Inside a lamp's ball joint, this piece turns a wedge's sideways push into pressure on an 18 mm steel ball centred at Z = 24.5 on the socket's axis, with the socket's foot at Z = 0. It slides in a bore 18.6 mm across at the foot that narrows by 0.5° a side; the wedge, 8 mm wide and pushed toward +Y, has a 45° ramp that falls from Z = 13.2 at Y = -3 to Z = 8 at Y = 2.2 when locked, and runs between two guide walls whose inner faces lie at X = ±4.15 and whose tops are at Z = 12. Behind the wedge a square nut, 8 mm wide, reaches in to Y = -6.6 and up to Z = 15.15; the ball's 4 mm neck points toward +Y and can dip 15° toward the foot. The screw behind the wedge can thrust with 600 N, the seat must be able to drop 0.5 mm to free the ball, and 100,000 a year are wanted for dry indoor use.

The seat needs a ball-shaped cup above and a 45° face below, which die-cast zinc gives without machining. The cup has the ball's own radius of 9 mm and a floor 1.8 mm thick. Its 18 mm rim guides it in the bore.

Two ramps, each 3 mm wide, reach down between the guide walls and ride on the wedge. At 600 N of thrust the normal force is about 850 N on some 40 mm², or 21 MPa, which zinc bears. The ramps' backs follow the 18 mm circle, but their draft leans them away from the bore, which widens toward the foot: the gap is 0.16 mm at the rim and 0.38 mm at the ramps' feet. So the bore takes the sideways push on a narrow band at the rim's lower edge, not over the whole back, and will bed in a little there.

The cup's underside lies at Z = 13.7, 0.5 mm above the wedge's top, which is the drop asked for. The ramps have 1° of draft, and the die parts under the rim.

The part in CadQuery (millimetres):

```python
"""Pressure seat. A cup on two flat ramps; the lower edge of its rim bears on the bore."""

import math

import cadquery as cq

DRAFT = 1
BALL_D = 18
BALL_Z = 24.5
PLUG_L = 7
NUT_W = 8
WEDGE_Y, WEDGE_H, WEDGE_TOP, WEDGE_NOSE = -4.5, 6.2, 1.5, 1  # as wide as the nut, with a ramp of 45 degrees
SEAT_D, SEAT_RIM_Z, SEAT_TOP, SEAT_DROP, RAMP_W = 18, 16.5, 20, 0.5, 3  # two ramps ride on the wedge

under_z = PLUG_L + WEDGE_H + SEAT_DROP
foot_z = PLUG_L + WEDGE_NOSE
inset = (SEAT_RIM_Z - foot_z) * math.tan(math.radians(DRAFT))
ramp_sum = WEDGE_Y + WEDGE_TOP + PLUG_L + WEDGE_H  # y + z along the ramp

# the drafted back of the ramps
back = (
    cq.Workplane("XZ")
    .polyline([(0, foot_z), (SEAT_D / 2 - inset, foot_z), (SEAT_D / 2, SEAT_RIM_Z), (0, SEAT_RIM_Z)])
    .close()
    .revolve(360, (0, 0), (0, 1))
)
# the slope that rides on the wedge
slope = (
    cq.Workplane("YZ")
    .polyline([(ramp_sum - foot_z, foot_z), (SEAT_D, foot_z), (SEAT_D, SEAT_RIM_Z),
               (ramp_sum - SEAT_RIM_Z, SEAT_RIM_Z)])
    .close()
    .extrude(NUT_W, both=True)
)
ramps = (
    cq.Workplane("XZ")
    .polyline([(NUT_W / 2 - RAMP_W + inset, foot_z), (NUT_W / 2 - inset, foot_z),
               (NUT_W / 2, SEAT_RIM_Z), (NUT_W / 2 - RAMP_W, SEAT_RIM_Z)])
    .close()
    .extrude(SEAT_D, both=True)
    .intersect(slope)
    .intersect(back)
    .mirror("YZ", union=True)
)

cup = (
    cq.Workplane("XZ")
    .polyline([(0, under_z), (SEAT_D / 4, under_z), (SEAT_D / 2 - 1.5, SEAT_RIM_Z), (SEAT_D / 2, SEAT_RIM_Z),
               (SEAT_D / 2 - 0.1, SEAT_TOP), (0, SEAT_TOP)])
    .close()
    .revolve(360, (0, 0), (0, 1))
)
ball = cq.Workplane("XY", origin=(0, 0, BALL_Z)).sphere(BALL_D / 2)

result = cup.union(ramps).cut(ball)
```
